The satellite receiver on top of a drone's mast needs a cover that radio passes through.

- The receiver is a board of 32 x 43 x 1 mm. On its upper side, in the middle, is an aerial of 25 x 25 x 4 mm. Plug and lead are on the underside and need open access.
- The board has four holes on a 25 x 36 mm pattern and rests on spacers.
- 2.2 mm self-tapping screws come up through spacers and board, and stand 5.5 mm above it. They must hold both board and cover.
- Indoor use and dry yards; occasional knocks when the aircraft is handled.
- It is the highest solid part of the mast, so weight counts. 100 a year, no mould.

A satellite aerial needs plastic over it, and 100 a year with no mould points to printing in PA12 powder.

The cover is a cap of 35 x 46 x 11.5 mm, open underneath for the plug. Walls and roof are 1.2 mm, which leaves the board 0.3 mm of play on each side. The rim ends level with the board's underside.

Four round posts, 5.2 mm across, hang from the roof and stop 1 mm above the rim, exactly on the board. Tightening the screws therefore clamps the board between posts and spacers, with no other fastener. The posts clear the aerial by nearly 3 mm. Their 1.7 mm pilots are 7.5 mm deep, so a screw standing 5.5 mm up doesn't bottom. Upright corners are rounded to 2.5 mm and the top edge to 1 mm against knocks.

CAD program (FreeCAD, mm):

```python
"""Top box. Cover of the satellite receiver, open beneath."""

import FreeCAD as App
import Part
from FreeCAD import Vector

TAPPING_PILOT = 1.7
BOX = (35, 46, 11.5)
BOX_WALL = 1.2
BOX_HOLES = (25, 36)
GPS_T = 1


def square(half_x, half_y=None):
    """The four corners of a centred pattern."""
    return [(sx * half_x, sy * (half_y or half_x)) for sx, sy in ((1, 1), (-1, 1), (-1, -1), (1, -1))]


def rounded_box(length, width, height, radius):
    """A box centred on the Z axis, standing on z = 0, with rounded upright edges."""
    block = Part.makeBox(length, width, height, Vector(-length / 2, -width / 2, 0))
    upright = [e for e in block.Edges if abs(e.CenterOfMass.z - height / 2) < 0.01]
    return block.makeFillet(radius, upright)


length, width, height = BOX
box = rounded_box(length, width, height, 2.5)
box = box.makeFillet(1, [e for e in box.Edges if e.CenterOfMass.z > height - 0.01])
box = box.cut(rounded_box(length - 2 * BOX_WALL, width - 2 * BOX_WALL, height - BOX_WALL, 2.5 - BOX_WALL))

places = [Vector(x, y, GPS_T) for x, y in square(BOX_HOLES[0] / 2, BOX_HOLES[1] / 2)]
box = box.multiFuse([Part.makeCylinder(2.6, height - BOX_WALL - GPS_T, p) for p in places]).removeSplitter()
for p in places:
    box = box.cut(Part.makeCylinder(TAPPING_PILOT / 2, 7.5, p))

result = box
Part.show(result)
```
